This part carries a hand-steered drive wheel under a tug's chassis. All heights are below the top of the chassis plate, on the steering axis.

- Plate: 15 mm thick, hole Ø95.4, six Ø9 holes on a 111 mm circle. Screws come from above; the unit goes in from below.
- Two 30209 taper bearings, cups Ø85 × 16, backs toward each other: the upper cup's back at 16 mm, the lower one's at 111.25 mm.
- The shaft's Ø84 flange ends at 145 mm. A V-ring on it needs a running face at 144 mm, out to Ø100 or more.
- Largest loads: 4,100 N upward, and 2,050 N sideways at the floor, 468 mm down.

Floor water and dust reach it. 60 a year.

Both cups must be in line, so one turned body holds them, bored from C45 hollow bar. The M8 holes are tapped on the mill, the seats ground and the piece blackened.

- The cup seats are 84.97 mm, an N7 fit. Between them the bore drops to 76 mm, which gives each cup a 4.5 mm shoulder at its back.
- A Ø95 spigot centres the housing in the plate and ends flush with its top. Its wall round the upper cup is 5 mm.
- Below the plate the body is Ø130. Its shoulder bears upward on the plate, so the wheel's load doesn't hang on the screws.
- The sideways load tips it with 2,050 × 0.453 = 930 N m. Shared over six screws on 111 mm, the worst sees about 5.6 kN, well inside an M8's preload. The holes are 21 mm deep.
- The flat lower end at 144 mm is the V-ring's running face.

The model, in CadQuery:

```python
"""Steering housing. z runs up from the floor on the steering axis; the chassis plate's top is at z = 468."""

import cadquery as cq

LEAD_IN = 1  # chamfer on shafts and bores
BRIDGE_TOP = 468
BRIDGE_T = 15
BEARING_T = 20.75
BEARING_CUP = 16
LOWER_BEARING_Z = 336
CUP_SEAT_D = 84.97
HOUSING_Z, HOUSING_D, HOUSING_BORE, HOUSING_SPIGOT, HOUSING_PCD = 324, 130, 76, 95, 111

HOUSING_SHOULDER, LOWER_CUP_Z = BRIDGE_TOP - BRIDGE_T, LOWER_BEARING_Z + BEARING_T
BOLT_THREAD = 21  # depth of the M8 holes

housing = (
    cq.Workplane("XY", origin=(0, 0, HOUSING_Z))
    .circle(HOUSING_D / 2)
    .extrude(HOUSING_SHOULDER - HOUSING_Z)
    .faces(">Z")
    .edges()
    .chamfer(LEAD_IN)
    .faces(">Z")
    .workplane()
    .circle(HOUSING_SPIGOT / 2)
    .extrude(BRIDGE_T)
    .faces(">Z")
    .workplane()
    .hole(HOUSING_BORE)
    .faces(">Z")
    .workplane()
    .hole(CUP_SEAT_D, BEARING_CUP)
    .faces("<Z")
    .workplane()
    .hole(CUP_SEAT_D, LOWER_CUP_Z - HOUSING_Z)
    .faces("<Z or >Z")
    .edges()
    .chamfer(LEAD_IN)
)

bolt_holes = (
    cq.Workplane("XY", origin=(0, 0, HOUSING_SHOULDER))
    .polarArray(HOUSING_PCD / 2, 0, 360, 6)
    .circle(8 / 2)
    .extrude(-BOLT_THREAD)
)

result = housing.cut(bolt_holes)
```
